When the lever of an outward-opening door is lifted, a headed stud on the leaf's edge moves down 12 mm behind a keep on the frame, and must draw the leaf in by up to 2.4 mm. The stud's shank is 8 mm and its head 13 mm in diameter; with the leaf shut and the stud raised, take the shank's axis as datum. The stud arrives level from outdoors. The keep lies on a flat face 9.5 mm from the leaf's edge, and the near side of the stud's head is 11.8 mm from that edge. A window in the face takes the head: it is open outdoors, and reaches 10 mm above the datum, 22 mm below it and 7 mm indoors of it. A lip on the leaf stands 1 mm off the frame's outdoor face. Two tapped M5 holes lie 11.5 mm indoors of the datum, 20 mm above and 32 mm below it. The keep must adjust in and out by 3 mm. In a gale each stud pulls outdoors with 295 N. Outdoor use, 4,000 a year.

A flat plate is enough, because the stud moves in one plane. It is cut by laser from 3.04 mm stainless 304, which resists weather and wear and stays well clear of the leaf.

The stud enters through a mouth 12 mm high, 2 mm clear above and below its shank. The way then turns down. Its outdoor wall slopes 2.4 mm over 4 mm of height, which draws the leaf in, and then runs straight with 0.1 mm of play, so a pull on the leaf can't drive the stud back up.

That wall is a tongue 9.9 mm wide at its root, 6 mm below the lowered stud. Its stress is 295 x 6 / (3.04 x 9.9² / 6) = 36 MPa, against a yield of 210.

The two screw slots are 5.5 mm wide and give 3 mm of travel in and out, 1.5 mm each way. With the keep fully in, the lowered stud's axis lies 1.4 mm indoors of the datum and its head reaches 7.9 mm. That is 0.9 mm past the window's edge in the brief, which leaves only 2.1 mm of the travel usable, and the leaf's lip would meet the frame 0.4 mm too soon. So the frame's designer is asked to move that edge to 8.5 mm indoors of the datum, and the leaf's designer to set the lip 2 mm off the frame; each then has 0.6 mm to spare. The full 3 mm depends on both changes. The plate is 34 x 68 mm, with rounded corners.

The model, in OpenSCAD:

```openscad
// Cam keep.

$fn = 96;

KEEP_T = 3.04;
KEEP_IN = -20;
KEEP_OUT = 14;
KEEP_SCREW_X = -11.5;
KEEP_ADJUST = 3;
CAM_KEEP_SCREWS = [20, -32];
LIFT = 12;
LOCK_CAM_D = 8;
CAM_DRAW = 2.4;

SCREW_SLOT_W = 5.5;
PLATE_R = 4;
CORNER_R = 1.5;
eps = 0.01;

wall = LOCK_CAM_D / 2 + 0.1;
way = LOCK_CAM_D / 2 + 2;
y0 = CAM_KEEP_SCREWS[1] - 8;
y1 = CAM_KEEP_SCREWS[0] + 8;

// Points of a quarter circle about c, from angle a0 to a1.
function quarter(c, r, a0, a1) =
    let (n = $fn / 4)
    [for (i = [0 : n])
        let (a = a0 + (a1 - a0) * i / n)
        c + r * [cos(a), sin(a)]];

module plate() {
    translate([KEEP_IN + PLATE_R, y0 + PLATE_R])
        offset(r = PLATE_R)
            square([KEEP_OUT - KEEP_IN - 2 * PLATE_R, y1 - y0 - 2 * PLATE_R]);
}

module cam_way() {
    polygon(concat(
        [[KEEP_OUT + eps, way + CORNER_R]],
        quarter([KEEP_OUT - CORNER_R, way + CORNER_R], CORNER_R, 0, -90),
        [
            [-way, way],
            [-way, -LIFT - way]
        ],
        quarter([wall - CORNER_R, -LIFT - way + CORNER_R], CORNER_R, -90, 0),
        [
            [wall, 2 - LIFT],
            [wall + CAM_DRAW, -way]
        ],
        quarter([KEEP_OUT - CORNER_R, -way - CORNER_R], CORNER_R, 90, 0),
        [[KEEP_OUT + eps, -way - CORNER_R]]
    ));
}

module keep_slots() {
    for (y = CAM_KEEP_SCREWS)
        hull()
            for (dx = [-KEEP_ADJUST / 2, KEEP_ADJUST / 2])
                translate([KEEP_SCREW_X + dx, y])
                    circle(d = SCREW_SLOT_W);
}

// The cam enters from outdoors; going down, it runs along a ramp that draws the leaf onto its seals.
module cam_keep(thickness) {
    linear_extrude(height = thickness)
        difference() {
            plate();
            cam_way();
            keep_slots();
        }
}

cam_keep(KEEP_T);
```
